- Closes the outlet of an acid dispenser between uses, and stays on its strap when opened.
- Heights count up from the outlet tube's tip. The tube points down, 3 mm outside and 2 mm bore.
- Round the tube, a fixed nozzle has a 7 x 1 mm external thread from 13.5 to 17.5 mm. It ends under a flat shoulder.
- From 12 mm up, all this stands in a spout of 10.4 mm bore.
- The strap is 1.4 mm thick, with a 9.3 mm eye centred at 11.1 mm. It must stay still while the cap unscrews by four turns, and the closed cap must hold it up.
- A 100 N shove on the pump with the outlet shut puts 0.7 MPa in the tube.
- Drops of strong acid or ammonia collect inside. No metal, no rubber.
- Opened with gloved fingers, at 15 to 40 °C.
- Production is 3,000 a year.

With no rubber allowed, the cap must seal by its own shape. A post inside ends in a cone that enters the tube by 1.3 mm and is about 2.25 mm across at the rim, 12% over the 2 mm bore. At 0.7 MPa the liquid pushes on it with only 0.7 x 3.1 = 2.2 N. The cone touches the rim 0.38 mm before the cap stops on the nozzle's shoulder. Errors of 0.2 mm in the tube's cut and 0.1 mm in the moulded cap still leave 0.08 mm of this; a cone 0.3 mm lower would have only that to start with, and some outlets would stay open. The tube's designer is asked to have the tip cut once the nozzle is on, 17.5 mm below its shoulder to within 0.2 mm. The end of the plastic tube stretches to take the cone. It springs back from only about 5%, so it keeps a slight flare, but still closes on the cone.

ETFE resists the acid and is stiff enough for a thread in a 1 mm wall. It is moulded on an unscrewing core, which has to come out past the thread's crests, and they leave only 5.9 mm. A hollow as wide as the 7 mm thread would lock the core in, so the hollow is 5.8 mm wide just below the thread and tapers to 5.4 mm at its floor. A cap that is smooth and round outside would turn with the core. This one has six upright ribs, 0.5 mm high, on the 8 mm shank below the flange, by which the mould holds it still; gloved fingers grip them too.

The cap is 27 mm long, so it reaches from below the tip to the nozzle's shoulder. Its thread is 5 mm deep and takes all 4 mm of the nozzle's.

The strap's eye rides on a 9 mm neck. Below it a 12.5 mm flange holds the strap up, and above it a 10 mm bead snaps through the eye and still clears the spout. They are 5.5 mm apart: 1.4 mm for the strap, 4 mm for unscrewing and 0.1 mm of play. Two jaws in the mould form this neck.

CAD program (build123d, mm):

```python
"""Tip cap. It is built from z = 0 at its lower end, 9.5 mm below the tube's tip."""

from build123d import *

CAP_THREAD = (7, 1)
THIN_TUBE = (3, 2)
ARM_Z = 243
BEND_H = 11
CAP_Z = 223.5
CAP_D = 8
CAP_FLANGE_D = 12.5
CAP_NECK_D = 9
CAP_TRAVEL = 4
CAP_RIBS = 6
TIP_Z = 233
NOZZLE_H = 3.5
STRAP_T = 1.4
PIN_D = 2
HINGE_Z = ARM_Z + PIN_D / 2 + 0.1
NOZZLE_Z = ARM_Z + BEND_H - NOZZLE_H


def turned(profile, mode=Mode.ADD, plane=Plane.XZ, arc=360):
    """Revolves (r, z) points about the plane's upright; (r, z, R) rounds a corner, (r, z, rm, zm) ends an arc."""
    with BuildSketch(plane) as section:
        with BuildLine():
            for a, b in zip(profile, [*profile[1:], profile[0]]):
                ThreePointArc(a[:2], b[2:], b[:2]) if len(b) == 4 else Line(a[:2], b[:2])
        make_face()
        for r, z, radius in (p for p in profile if len(p) == 3):
            fillet(section.vertices().sort_by_distance((r, z))[0], radius)
    return revolve(section.sketch, Axis(plane.origin, plane.y_dir), arc, mode=mode)


r, neck, thread, top, flange = CAP_D / 2, CAP_NECK_D / 2, CAP_THREAD[0] / 2, NOZZLE_Z - CAP_Z, HINGE_Z - STRAP_T / 2 - 0.1 - CAP_Z
bead, bore, tip = flange + STRAP_T + CAP_TRAVEL + 0.1, THIN_TUBE[1] / 2, TIP_Z - CAP_Z
stopper = [(bore + 0.5, 3.3), (bore + 0.35, tip - 0.7), (bore - 0.3, tip + 1.3), (0, tip + 1.3)]  # a cone that closes the tube
with BuildPart() as piece:  # the neck slides in the strap's eye, under a bead
    turned([(0, 0), (r / 2, 0), (r / 2 + 0.1, 1.5), (r, 1.5, 0.6), (r + 0.4, 11), (CAP_FLANGE_D / 2 - 0.5, flange - 2, r + 0.8, 14.5), (CAP_FLANGE_D / 2, flange - 1.6),
            (CAP_FLANGE_D / 2, flange), (neck, flange), (neck, bead), (neck + 0.5, bead), (neck + 0.5, bead + 0.4), (neck, top), (thread, top),
            (thread, top - CAP_TRAVEL - 1), (thread - 0.6, top - CAP_TRAVEL - 1), (thread - 0.8, 3.3), *stopper])  # the core's end passes the thread's crests
    with PolarLocations(r - 0.25, CAP_RIBS, 180 / CAP_RIBS), Locations((0, 0, 2.5)):  # ribs for the mould and for gloved fingers; they run out into the flange
        Cone(0.8, 0.9, flange - 5, rotation=(0, 2, 0), align=(Align.CENTER, Align.CENTER, Align.MIN))

result = piece.part
```
